This is the white upper cover of a hospital robot's cabinet, which is 510 × 416 mm in plan with corners R100 at the front and R80 at the rear.

Datum: cabinet centre on the top deck; x forward, y left, z up.
- Six pillars carry it at z 39, with M3 threads at (−150, ±150), (20, ±150), (188, ±110).
- The side panels end at z −8; leave a 2 mm seam.
- The top deck is 3 mm thick and ends 3.6 mm inside the cabinet's outline; the cover's wall passes outside it.
- A touchscreen lies flush at x −125: body 148 × 232, cover glass 162 × 246. A black cover sheet fills the rest of the top, also flush. Both lie on tape, 3 mm together.
- At z 12.8: a 16 mm stop button at the left, x 0. At the rear, a 14 mm camera at y 0, a 16 mm button at y −78, and 12 mm key ports at y ±34.
- Radio aerials sit beneath it.
- Hand pushes of 100 N; disinfectant.
- 400 a year; tooling must be cheap.

The aerials rule out metal, and a cover half a metre long at 400 a year does not repay an injection mould. I vacuum form it from 3 mm ABS with the show side on the tool, so the visible surface and edges are the accurate ones. The draw gives the sheet 1.4 times its area and thins it to about 2.1 mm in the mean; the program draws the full 3 mm.

The wall is 51 mm high, from z −6 to z 45. A draft of 1.3° lets it leave the tool and narrows it by only 1.2 mm a side. The upper edge is R5.

The bed for screen and cover sheet is sunk 3 mm. Its border slopes over 5 mm, because a sharp step would thin the sheet there. The bed rests on the pillars at z 39, so a push goes into the deck. Thinned to 2.1 mm, it would let the cover sink by 0.9 mm and close the seam to 1.1 mm, so two M3 washers of 0.5 mm go on each pillar, under the bed. The bed's thickness on the first covers settles their number.

The screen's opening, 150 × 234 mm, is routed; the other holes are drilled in a jig. The camera's hole is 14.5 mm, because one of 14 mm would leave the 14 mm camera no play; the glue that holds the camera fills the 0.25 mm all round. The six screws are countersunk in the bed and vanish under the cover sheet.

CAD program (CadQuery, mm):

```python
"""Top rim. The origin is on the floor, 976 mm below the top deck that the brief measures from."""

import math
import cadquery as cq

NOSE, HEIGHT, WALL = 255, 1021, 3
CORNER_HALF = 205
CABIN_HALF = 208
CORNERS = {1: (157.5, 100), -1: (175, 80)}  # front and rear: x of the centre, radius
WAIST_Z = 335
BROW_Z = 969
SEAM = 1
MID_Z = (WAIST_Z + BROW_Z) / 2
RIM_DRAFT, RIM_FLARE, RIM_R, GLASS_INSET, GLASS_RAMP = 1.3, 0.2, 5, 13, 5
SCREEN_X = -125
SCREEN_OPENING = (150, 234)
SCREEN_R = 4
BUTTON_HOLE = 16.5
FISHEYE_HOLE = 14.5  # the camera is 14 mm
RELEASE_Y = -78
SINK_D = 6.8
FLOOR_Z = 331
FLOOR_T = 3
PILLAR_AT = [(x, side * y) for x, y in ((-150, 150), (20, 150), (188, 110)) for side in (1, -1)]
BOLT_AT = (-208, 34)
TAB_DROP = 17
KEY_PORT_D = 12
CAM_WIDTH = 8
CAM_GAP = 0.2
LOCK_Y, LOCK_Z = BOLT_AT[1], FLOOR_Z - FLOOR_T - TAB_DROP + CAM_GAP + CAM_WIDTH / 2  # y and z of the lower doors' locks; the key ports lie at that height mirrored about MID_Z
RIM_FITTING_Z = 2 * MID_Z - LOCK_Z
CLEAR = {3: 3.4, 4: 4.5, 5: 5.5, 6: 6.6, 8: 9, 10: 11}


def polar(radius, degrees):
    return radius * math.cos(math.radians(degrees)), radius * math.sin(math.radians(degrees))


RIM_BACK, (RIM_OUT, RIM_UP) = (RIM_FITTING_Z - BROW_Z - SEAM) * math.tan(math.radians(RIM_DRAFT)) - RIM_FLARE, polar(1, RIM_DRAFT)
STOP_PLANE = cq.Plane((0, CABIN_HALF - RIM_BACK, RIM_FITTING_Z), (-1, 0, 0), (0, RIM_OUT, RIM_UP))
FISHEYE_PLANE, RELEASE_PLANE, *RIM_KEY_PLANES = (cq.Plane((RIM_BACK - NOSE, y, RIM_FITTING_Z), (0, 1, 0), (-RIM_OUT, 0, RIM_UP)) for y in (0, RELEASE_Y, -LOCK_Y, LOCK_Y))


def end_edges(way, half, inset):
    """The front or rear half of the plan: a crowned side, a corner and a flat end, mirrored about the centre line."""
    x, radius = CORNERS[way]
    y, radius, top = CORNER_HALF - radius, radius - inset, half - inset
    first, last = 2 * math.atan((top - y - radius) / x), math.asin(min((NOSE - inset - x) / radius, 1))
    a, b, c = (cq.Vector(way * (x + radius * math.sin(turn)), y + radius * math.cos(turn)) for turn in (first, (first + last) / 2, last))
    left = [cq.Edge.makeTangentArc(cq.Vector(0, top), cq.Vector(way, 0), a), cq.Edge.makeThreePointArc(a, b, c)]
    return [*left, cq.Edge.makeLine(c, cq.Vector(c.x, -c.y)), *(edge.mirror("XZ") for edge in left[::-1])]


def plan(half, inset, z=0):
    """The whole plan of the skin at that half width, inset all round, lying at z."""
    outline = cq.Wire.assembleEdges(end_edges(-1, half, inset) + end_edges(1, half, inset))
    return outline.moved(cq.Location(cq.Vector(0, 0, z)))


def rim_body(inset, z0):
    """The top rim, outside (inset 0) or inside: a drafted wall, a round edge and the sunk bed of the glass."""
    top, slope = HEIGHT - inset, math.tan(math.radians(RIM_DRAFT))
    bed = GLASS_INSET - inset * math.tan(math.atan(WALL / GLASS_RAMP) / 2)
    wall = cq.Solid.makeLoft([plan(CABIN_HALF, inset - RIM_FLARE + (z - BROW_Z - SEAM) * slope, z) for z in (z0, top)])
    glass = cq.Solid.makeLoft([plan(CABIN_HALF, bed, top - WALL), plan(CABIN_HALF, bed - GLASS_RAMP * 1.2, top + WALL * 0.2)])
    body = cq.Workplane(obj=wall).faces(">Z").edges().fillet(RIM_R - inset).cut(cq.Workplane(obj=glass))
    return body.faces("|Z").faces(">Z[1]").edges().fillet(WALL + inset)


RIM_HOLES = [(STOP_PLANE, BUTTON_HOLE), (RELEASE_PLANE, BUTTON_HOLE), (FISHEYE_PLANE, FISHEYE_HOLE), *((plane, KEY_PORT_D) for plane in RIM_KEY_PLANES)]

rim = rim_body(0, BROW_Z + SEAM).cut(rim_body(WALL, BROW_Z - 10))

screen = (
    cq.Workplane("XY", origin=(SCREEN_X, 0, HEIGHT - WALL))
    .rect(*SCREEN_OPENING)
    .extrude(WALL + 1, both=True)
    .edges("|Z")
    .fillet(SCREEN_R)
)
rim = rim.cut(screen)

for plane, d in RIM_HOLES:
    rim = rim.cut(cq.Workplane(plane).circle(d / 2).extrude(WALL + 1, both=True))

rim = (
    rim.copyWorkplane(cq.Workplane("XY", origin=(0, 0, HEIGHT - WALL)))
    .pushPoints(PILLAR_AT)
    .cskHole(CLEAR[3], SINK_D, 90, WALL + 1)
)

result = rim
```
